The steel post of a wet tile saw is a 60 x 25 mm box tube, 203 mm high, open at the top and cut away at 45 degrees over the last 23 mm of its +x side. Design a cover that closes the top and hides the front and both sides; the back, toward the table, may stay open. Take the centre of the post's foot as datum, with the front at -y. Two M6 threaded inserts sit in the +x face at heights of 69 and 128 mm, their heads 1.5 mm proud. A 13 mm tube is welded to both sides at y = 5.5, 20 mm up. A tray wall leaves 17 mm in front of the centreline. Expect spray and knocks, and 3,000 a year.

Nothing but spray and knocks loads this piece, so a 2 mm ABS injection moulding is enough. It is a shell open at the back and below, with 0.5 degree of draft, and it leaves the mould in one direction. The two bolt holes lie across that direction, so they are drilled in a jig after moulding, and the mould needs no slide.

The front face is at y = -16, inside the 17 mm limit. The side walls are about 31.5 mm from the centre inside, so the +x wall lands on the heads of the two inserts and the bolts don't pull it inward. Two 6.6 mm holes take the M6 bolts.

The top is 207.5 mm up and follows the post's 45 degree cut, closing the open tube. An 18 mm wide notch on each side, open to the rear, passes the 13 mm tube and leaves 2.5 mm round it for the weld. The front edges are rounded, and the front has a panel sunk 1 mm.

The part in CadQuery (millimetres):

```python
"""Post cover."""

from math import radians, tan
import cadquery as cq

FRAME_Y = -8
LEDGE_Z = 93.5
TUBE_D = 13
HOOP_W = 436
TUBE_Z, HOOP_Y = LEDGE_Z + TUBE_D / 2, FRAME_Y - HOOP_W / 2
POST_Y = -231.5
POST_Z = 80
POST_L = 60
POST_W = 25
POST_BOLTS, SHROUD_T, SHROUD_X, SHROUD_Y, SHROUD_Z, SHROUD_BEVEL = (69, 128), 2, 33.4, -16, (4, 207.5), 27
PANEL_X, PANEL_Z, PANEL_BEVEL, PANEL_DEPTH = 20, (59, 197), 20, 1

VENT_Y, VENT_Z = HOOP_Y - POST_Y, TUBE_Z - POST_Z


def outline(x, low, top, bevel, r, by, corners=None):
    """An upright plate with its top right corner bevelled, drawn in by so much; the chosen corners are rounded."""
    k = by * tan(radians(22.5))
    points = [
        (-x + by, low + by),
        (x - by, low + by),
        (x - by, top - bevel - k),
        (x - bevel - k, top - by),
        (-x + by, top - by),
    ]
    return cq.Sketch().polygon([*points, points[0]]).vertices(corners).fillet(r - by)


def prism(start, end, depth, face):
    """A loft from one outline at the front face to another, so much deeper."""
    return (
        cq.Workplane("XZ", origin=(0, -face, 0))
        .placeSketch(start, end.moved(cq.Location(cq.Vector(0, 0, -depth))))
        .loft(ruled=True)
    )


def shroud_form(wall):
    """The post's cover, with its sunk panel; it is open below and toward the table."""
    (low, top), face = SHROUD_Z, -SHROUD_Y - wall
    depth = face + POST_W / 2
    side = (SHROUD_X, low - 3 * wall, top, SHROUD_BEVEL, 4)
    panel = (PANEL_X, *PANEL_Z, PANEL_BEVEL, 3)

    form = prism(
        outline(*side, wall, "not <Y"),
        outline(*side, wall - depth * tan(radians(0.5)), "not <Y"),
        depth,
        face,
    )
    form = form.faces("<Y").edges("not <Z").fillet(3 - wall)
    sunk = prism(
        outline(*panel, -wall),
        outline(*panel, -wall + PANEL_DEPTH * tan(radians(10))),
        PANEL_DEPTH,
        face,
    )
    return form.cut(sunk)


# notches for the hoop and its welds
notches = (
    cq.Workplane("YZ")
    .center(POST_W / 2, VENT_Z)
    .slot2D(POST_W - 2 * VENT_Y + TUBE_D + 5, TUBE_D + 5)
    .extrude(POST_L, both=True)
)

shroud_holes = (
    cq.Workplane("YZ", origin=(SHROUD_X + 0.2, 0, 0))
    .pushPoints([(0, z) for z in POST_BOLTS])
    .circle(6.6 / 2)
    .extrude(-(SHROUD_T + 1))
)

result = shroud_form(0).cut(shroud_form(SHROUD_T)).cut(notches).cut(shroud_holes)
```
